- Four of these hold an oval lampshade on a hub below it, at 45° to the shade's long axis.
- Datum: the hub's axis at mid-height. Sizes are radius and height in the wire's own upright plane.
- Hub: 36 mm across, 6 mm thick, with room for a socket inward to 10 mm radius.
- Shade: its inner wall is at 167 mm radius at the rim, 38 mm up, and leans in by 0.645 mm per mm of height. It ends 168 mm up.
- Keep clear of a cup of 22 mm radius, from 7 to 47 mm up, and of a 60 mm bulb above it.
- Load: a hand that turns the shade may put 10 N on one wire's outer end.
- The light should pass; antique brass colour.
- 1,600 a year.

At 45° the oval has the same radius on all four sides, so one bent shape serves every position.

The wire leaves the hub level, turns up at 39 mm radius and climbs at 60°, then 48°, outside the cup and bulb. It meets the wall about 69 mm above the rim and follows it for about 27 mm, which gives the solder a long seam on thin sheet. At the hub, 8 mm lies in the socket.

From the hub's edge the solder seam starts about 102 mm outward and 107 mm up, so 10 N sideways gives 1.02 N·m of bending and 1.07 N·m of twist. On 4 mm wire that is 162 MPa with 85 MPa of shear, or about 220 MPa combined. Hard-drawn phosphor bronze carries it, and soft solder is cool enough to leave it hard.

All bends have one 10 mm radius, so a single former makes them.

The model, in CadQuery:

```python
"""Carrier wire."""

from math import cos, hypot, radians, sin, sqrt, tan
import cadquery as cq

BRAZE_GAP = 0.05
WIRE_D, WIRE_COUNT, WIRE_BEND_R, WIRE_KNEE = 4, 4, 10, 39
WIRE_SLOPES, WIRE_RISE = (60, 48), 18
WIRE_ROOT = 10
WIRE_LAP = 35
WIRE_WAYS = [(k + 0.5) * 360 / WIRE_COUNT for k in range(WIRE_COUNT)]
SHADE_L, SHADE_W, SHADE_H, SHADE_TOP = 440, 240, 130, 0.5  # the top is half the size of the rim
SHADE_T = 0.46
SHADE_LIFT = 38  # rim above the middle of the hub
SHADE_APEX = SHADE_H / (1 - SHADE_TOP)


def wire_corners():
    """The wire's corners as (radius, height): out of the hub, up past the cup, then a lap along the inside of the shade."""
    aim, straight, end_r = radians(WIRE_WAYS[0]), (SHADE_L - SHADE_W) / 2, SHADE_W / 2
    rim_r = straight * cos(aim) + sqrt(end_r**2 - (straight * sin(aim)) ** 2)
    facing = (rim_r - straight * cos(aim)) / end_r  # cosine between the wire's plane and the wall's normal, in plan
    inside = (SHADE_T + BRAZE_GAP + WIRE_D / 2) * hypot(1, rim_r * facing / SHADE_APEX) / facing
    lean, (steep, flat) = rim_r / SHADE_APEX, (1 / tan(radians(a)) for a in WIRE_SLOPES)
    bow = WIRE_KNEE + WIRE_RISE * steep
    z = (rim_r - inside + lean * SHADE_LIFT - bow + flat * WIRE_RISE) / (flat + lean)
    r, lap = bow + flat * (z - WIRE_RISE), WIRE_LAP / hypot(1, lean)
    return [(WIRE_ROOT, 0), (WIRE_KNEE, 0), (bow, WIRE_RISE), (r, z), (r - lean * lap, z + lap)]


path = cq.Wire.makePolygon([cq.Vector(r, 0, z) for r, z in wire_corners()]).fillet(WIRE_BEND_R)
wire = cq.Workplane("YZ", origin=(WIRE_ROOT, 0, 0)).circle(WIRE_D / 2).sweep(path)

result = wire
```
